Six identical round keys on a toy drone's remote each work a small switch on the circuit board beneath. Design the key, with heights measured from the tip of the switch's plunger.

- Plunger: 3.5 mm across, 0.25 mm of travel, 1.6 N. Its own spring returns the key. The switch's body, 6 x 6 mm, has its top 1.5 mm below the tip.
- The key comes through an 8.8 mm hole in the remote's face. The face's inner side is at 4.4 mm, flat out to 10.7 mm across; its outer side is at 5.8 mm.
- It must not fall out when the remote is turned over, nor press the switch by itself.
- A thumb must find it without looking, and may push with 20 N.
- The keys go in from inside, before the board.
- Needed: 1,800,000 a year.

The key is a hollow ABS cap with a pin in the middle. Injection moulding suits the number, and the hollow keeps the skirt at about 1.1 mm and the domed top at about 1.5 mm. The pin is 2.6 mm thick where it meets the top, so a shallow sink mark may show in the middle of the dome; it affects only the key's looks.

It is 8.3 mm across, which leaves 0.25 mm all round in the hole. The dome reaches 8 mm, so it stands 2.2 mm above the face for the thumb to find.

A flange 10.3 mm across stays inside the face and keeps the key in. Even with the key pushed to one side of its hole, the flange still overlaps by 0.5 mm. Its top lies 0.3 mm below the face's inner side, so the shell never presses the key onto its switch.

The pin is 2.4 mm across at its tip and rests on the plunger. A 20 N push gives 4.4 MPa there.

CAD program (FreeCAD, mm):

```python
"""Button."""

import math

import FreeCAD as App
import Part
from FreeCAD import Vector

BUTTON_GAP = 0.3
SWITCH_HEIGHT = 5
R_WALL = 1.4
R_FACE_Z = 22
KEY_D = 8.3
KEY_TOP = 24.2
R_BOARD_Z = 9.6
R_BOARD_THICK = 1.6
R_BOARD_TOP = R_BOARD_Z + R_BOARD_THICK


def key(d):
    """A domed button with a flange under the face and a pin on its switch.

    z points out of the face and starts at the seam of the remote's two shells; the plunger's tip is at z = 16.2.
    """
    r, flange, switch_top = d / 2, R_FACE_Z - R_WALL - BUTTON_GAP, R_BOARD_TOP + SWITCH_HEIGHT
    points = [
        (0, switch_top),
        (1.2, switch_top),
        (1.3, KEY_TOP - 1.5),
        (r - 1.2, KEY_TOP - 1.9),
        (r - 1.1, flange - 1),
        (r + 1, flange - 1),
        (r + 1, flange),
        (r, flange),
        (r - 0.05, KEY_TOP - 0.9),
    ]
    side = Part.makePolygon([Vector(x, 0, z) for x, z in points])

    # The dome is an arc that leaves the flat top at x = 0.4 horizontally
    width, drop = r - 0.05 - 0.4, 0.9
    radius = (width**2 + drop**2) / (2 * drop)
    angle = math.atan2(drop, width)
    middle = Vector(0.4 + radius * math.sin(angle), 0, KEY_TOP - radius * (1 - math.cos(angle)))
    dome = Part.Arc(Vector(r - 0.05, 0, KEY_TOP - 0.9), middle, Vector(0.4, 0, KEY_TOP)).toShape()

    top = Part.makePolygon([Vector(0.4, 0, KEY_TOP), Vector(0, 0, KEY_TOP), Vector(0, 0, switch_top)])
    profile = Part.Face(Part.Wire(side.Edges + [dome] + top.Edges))
    return profile.revolve(Vector(0, 0, 0), Vector(0, 0, 1), 360)


def make_button():
    return key(KEY_D)


result = make_button()
Part.show(result)
```
